- Holds the welding torch on a robot's tool arm, so that a new torch goes back to the same place without teaching the robot again.
- Axes from the middle of the grip: x forward along the torch, y sideways, z up.
- Torch: barrel 36 mm across, from x = −24 to 25, pushed in from behind. Its 52 mm collar stops at x = −24 and has a hole for a 4 mm pin at y = −16, z = −16.
- Tool arm: a flat head below, at z = −34, 20 mm wide and 48 mm long. M5 screws come up through it at x = 3 and 17, y = 0, and reach 10 mm past its face. It has holes for 4 mm pins at (−19, 0) and (10, −5.5).
- The torch weighs 1 kg. Its hose pulls sideways with up to 50 N, 230 mm behind the middle.
- Heat, spatter. 800 a year.

Putting a torch back in place means fixing its length, its turn and the clamp itself. The collar stops on the clamp's rear face. A 4 mm pin there enters the collar's hole and sets the turn. Two more pins locate the clamp on the arm; standing 29.5 mm apart, one of them off the middle line, they let it fit one way round only. The hose's pull makes 50 N × 0.23 m = 11.5 N m, or 390 N on each pin.

The body is a block of 6061-T6, 48 × 48 × 68 mm, sawn from flat bar, bored 36 mm and anodised. A 4 mm slit runs from the bore to the top, and two M5 × 40 screws across it, 26 mm above the axis, pinch the barrel along its whole length.

Below the bore are 16 mm of metal. The holes for the arm's screws are 13.2 mm deep, so they stay blind and leave the bore whole.

CAD program (OpenSCAD, mm):

```openscad
// Torch clamp.

$fn = 96;
eps = 0.01;

// M5 thread
PITCH = 0.8;
CORE = 4.2;
CLEARANCE = 5.5;

TORCH_GRIP = 36;
TORCH_CLAMP = [48, 68];  // width, height
TORCH_CLAMP_L = 48;
TORCH_SLIT = 4;
TORCH_LEAD = 0.5;

BOLT = 5;
TORCH_BOLT_L = 20;
TORCH_BOLT_GRIP = 10;
TORCH_BOLTS = [[3, 0], [17, 0]];

PIN = 4;
PIN_L = 10;
TORCH_PINS = [[-19, 0], [10, 5.5]];
TORCH_KEY = [[16, -16]];

PINCH_BOLT_L = 40;
PINCH_BOLT_GRIP = 26;
PINCH_BOLTS = [[-12, 0], [12, 0]];
PINCH_Z = 26;

// The tools below sink along -z from the plane z = 0.

module rods(points, d, start, end) {
    for (p = points)
        translate([p[0], p[1], start])
            cylinder(d = d, h = end - start);
}

module tap(points, length, grip) {
    thread_depth = length - grip + 2 * PITCH;
    drill_depth = thread_depth + 2 * PITCH;
    rods(points, BOLT, -thread_depth, eps);
    rods(points, CORE, -drill_depth, eps);
}

// A through bore with a lead-in at its mouth
module bore(d, depth, lead) {
    r = d / 2;
    rotate_extrude($fn = 240)
        polygon([
            [0, -depth - eps],
            [r, -depth - eps],
            [r, -lead],
            [r + lead + eps, eps],
            [0, eps]
        ]);
}

// Reamed holes, with a millimetre to spare for the reamer's lead.
module ream(points) {
    rods(points, PIN, -PIN_L / 2 - 1, eps);
}

difference() {
    cube([TORCH_CLAMP_L, TORCH_CLAMP[0], TORCH_CLAMP[1]], center = true);

    translate([TORCH_CLAMP_L / 2, 0, 0])
        rotate([90, 0, 90])
            bore(TORCH_GRIP, TORCH_CLAMP_L, TORCH_LEAD);

    translate([-30, -TORCH_SLIT / 2, 0])
        cube([60, TORCH_SLIT, 40]);

    // underside: mounting screws and dowels
    translate([0, 0, -TORCH_CLAMP[1] / 2])
        rotate([180, 0, 0]) {
            tap(TORCH_BOLTS, TORCH_BOLT_L, TORCH_BOLT_GRIP);
            ream(TORCH_PINS);
        }

    // pinch screws across the slit
    translate([0, TORCH_SLIT / 2, PINCH_Z])
        rotate([90, 0, 0]) {
            tap(PINCH_BOLTS, PINCH_BOLT_L, PINCH_BOLT_GRIP);
            rods(PINCH_BOLTS, CLEARANCE, 0, PINCH_BOLT_GRIP + eps);
        }

    // key pin in the rear face
    translate([-TORCH_CLAMP_L / 2, 0, 0])
        rotate([90, 0, -90])
            ream(TORCH_KEY);
}
```
